The upper half of a lamp driver's case keeps fingers away from 230 V; it lies loose above a ceiling and goes in through an 80 mm hole together with its 10 mm deep base. Taking the seam as datum, the base is 117 x 24.4 mm and has a lip along each side, 94 mm long, 1.1 mm thick and 2.5 mm high, centred 10.45 mm from the middle line and broken on one side by a 7 mm wide notch for the colour switch's lever; the board, 94 x 19 mm, has its top 4.2 mm below the seam and must be kept from lifting, and a capacitor reaches 9.9 mm above the seam and needs 2 mm free over its vent. Two cable bushes are clamped in the ends, centred on the seam (holes 10 x 9 and 8 x 7.3 mm), and two 2.2 x 19 mm tapping screws enter the base at diagonal corners, 52.7 mm along and 7.6 mm across from the centre; 20,000 a year.

Mains with no earth calls for an insulating case that does not feed a fire, so the cover is moulded in flame-retardant polycarbonate.

- **Height:** 13.5 mm with a 1.6 mm top leaves 11.9 mm inside, the capacitor plus its 2 mm.
- **Seam:** the side walls are 2.3 mm thick, so a groove can take the base's lip with 0.1 mm of play and still leave 1.1 mm outside. Along the lip there is then no straight gap through the seam, except at the notch for the colour switch.
- **Board:** four posts reach past the seam and end 0.2 mm above the board. They hold it down without bending it.
- **Ends:** each has half of a bush's hole. Closing the case clamps the bushes, so they need no parts of their own.
- **Screws:** two bosses with 2.65 mm holes let the screws pass; 5.5 mm of each bites in the base.

The walls are drafted away from the seam and nothing undercuts them, so the tool opens in one line.

The model, in FreeCAD:

```python
"""Driver cover."""

import FreeCAD as App
import Part
from FreeCAD import Vector
from math import radians, tan

LEAD_BUSH, MAINS_BUSH = (8, 7.3), (10, 9)
CASE_L = 117
CASE_W = 24.4
CASE_WALL = 1.6
CASE_SIDE = 2.3
COVER_H = 13.5
BOARD_L, BOARD_W, BOARD_T, BOARD_Z = 94, 19, 1.2, -5.4
STOP_X, POST_X, CASE_RIB, BOARD_PLAY = BOARD_L / 2 + 0.9, BOARD_L / 2 - 3, 1.2, 0.2
LAP_L, LAP_T, LAP_H, LAP_PLAY = BOARD_L, 1.1, 2.5, 0.1  # along the board, a lip of the base laps the seam
CASE_SCREWS, BOSS_D = [(side * (CASE_L / 2 - 5.8), side * 7.6) for side in (1, -1)], 5.2

ORIGIN, Z_AXIS = Vector(0, 0, 0), Vector(0, 0, 1)


def centred_box(length, width, height, x=0, y=0, z=0):
    """Box centred on x and y, standing on z."""
    return Part.makeBox(length, width, height, Vector(x - length / 2, y - width / 2, z))


def drafted_bar(width, length, height, taper):
    """Bar along y, its two long sides drafted."""
    foot = width / 2
    top = foot - height * tan(radians(taper))
    y = -length / 2
    section = Part.makePolygon([
        Vector(-foot, y, 0),
        Vector(-top, y, height),
        Vector(top, y, height),
        Vector(foot, y, 0),
        Vector(-foot, y, 0),
    ])
    return Part.Face(section).extrude(Vector(0, length, 0))


def drafted_block(length, width, radius, height, taper):
    """Block with rounded corners, drafted all round."""
    top_radius = radius - height * tan(radians(taper))
    x, y = length / 2 - radius, width / 2 - radius
    along = drafted_bar(length, 2 * y, height, taper)
    across = drafted_bar(width, 2 * x, height, taper).rotated(ORIGIN, Z_AXIS, 90)
    quarter = Part.makeCone(radius, top_radius, height, ORIGIN, Z_AXIS, 90)
    corners = [
        quarter.rotated(ORIGIN, Z_AXIS, angle).translated(Vector(cx, cy, 0))
        for cx, cy, angle in ((x, y, 0), (-x, y, 90), (-x, -y, 180), (x, -y, 270))
    ]
    return along.multiFuse([across] + corners).removeSplitter()


def screw_boss(height, taper):
    """Screw boss, round towards -y and running into the wall at +y."""
    radius = BOSS_D / 2
    top_radius = radius - height * tan(radians(taper))
    nose = Part.makeCone(radius, top_radius, height, ORIGIN, Z_AXIS, 180).rotated(ORIGIN, Z_AXIS, 180)
    web = drafted_bar(BOSS_D, BOSS_D, height, taper).translated(Vector(0, BOSS_D / 2, 0))
    return nose.fuse(web).removeSplitter()


def flatted(d, flats, x, length):
    """Strain relief bushing's hole, along the case and centred on x."""
    bore = Part.makeCylinder(d / 2, length, Vector(x + length / 2, 0, 0), Vector(-1, 0, 0))
    return bore.common(centred_box(2 * length, flats, 2 * d, x, 0, -d))


def cord_ways():
    """At each end of the case: the bushing's hole, and a way for the cord through the cross rib."""
    reach = CASE_L / 2 - STOP_X + CASE_RIB
    return [
        flatted(*bush, side * CASE_L / 2, 2 * reach)
        for side, bush in zip((-1, 1), (MAINS_BUSH, LEAD_BUSH))
    ]


def case_half(height, screw_hole, hole_depth, post_end):
    """Cover: a shell with seats for the bushings, screw bosses, a cross rib near each end, and posts for the board."""
    inner = height - CASE_WALL
    half = drafted_block(CASE_L, CASE_W, 3, height, 1)
    top_edges = [e for e in half.Edges if all(abs(v.Z - height) < 1e-4 for v in e.Vertexes)]
    half = half.makeFillet(1.5, top_edges)

    cavity = drafted_block(CASE_L - 2 * CASE_WALL, CASE_W - 2 * CASE_SIDE, 1.4, inner, 0.7)
    rib = drafted_bar(CASE_RIB, CASE_W, inner, -0.7)
    for x in (-STOP_X, STOP_X):
        cavity = cavity.cut(rib.translated(Vector(x, 0, 0)))
    boss = screw_boss(inner, -0.7)
    for x, y in CASE_SCREWS:
        turned = boss.rotated(ORIGIN, Z_AXIS, 0 if y > 0 else 180)
        cavity = cavity.cut(turned.translated(Vector(x, y, 0)))
    half = half.cut(cavity)
    for way in cord_ways():
        half = half.cut(way)

    post_h = inner + 0.5 - post_end
    growth = 2 * post_h * tan(radians(0.5))
    sections = []
    for grown, z in ((0, post_end), (growth, post_end + post_h)):
        x, y = (CASE_RIB + grown) / 2, (3 + grown) / 2
        sections.append(Part.makePolygon([
            Vector(-x, -y, z),
            Vector(x, -y, z),
            Vector(x, y, z),
            Vector(-x, y, z),
            Vector(-x, -y, z),
        ]))
    post = Part.makeLoft(sections, True)
    for x in (-POST_X, POST_X):
        for y in (-BOARD_W / 2, BOARD_W / 2):
            half = half.fuse(post.translated(Vector(x, y, 0)))

    # room for the other half's walls
    for side in (-1, 1):
        half = half.cut(centred_box(CASE_L, 4, height, 0, side * (BOARD_W + 4.4) / 2, -height))

    # screw holes, widest at the seam
    hole_end = screw_hole / 2 - hole_depth * tan(radians(0.5))
    for x, y in CASE_SCREWS:
        half = half.cut(Part.makeCone(screw_hole / 2, hole_end, hole_depth, Vector(x, y, 0)))
    return half


cover = case_half(COVER_H, 2.65, COVER_H, BOARD_Z + BOARD_T + BOARD_PLAY)

for side in (-1, 1):
    lap = centred_box(
        LAP_L + 2 * LAP_PLAY,
        LAP_T + 2 * LAP_PLAY,
        LAP_H + LAP_PLAY,
        0,
        side * (CASE_W - 2 * CASE_SIDE + LAP_T) / 2,
    )
    cover = cover.cut(lap)

result = cover.removeSplitter()
Part.show(result)
```
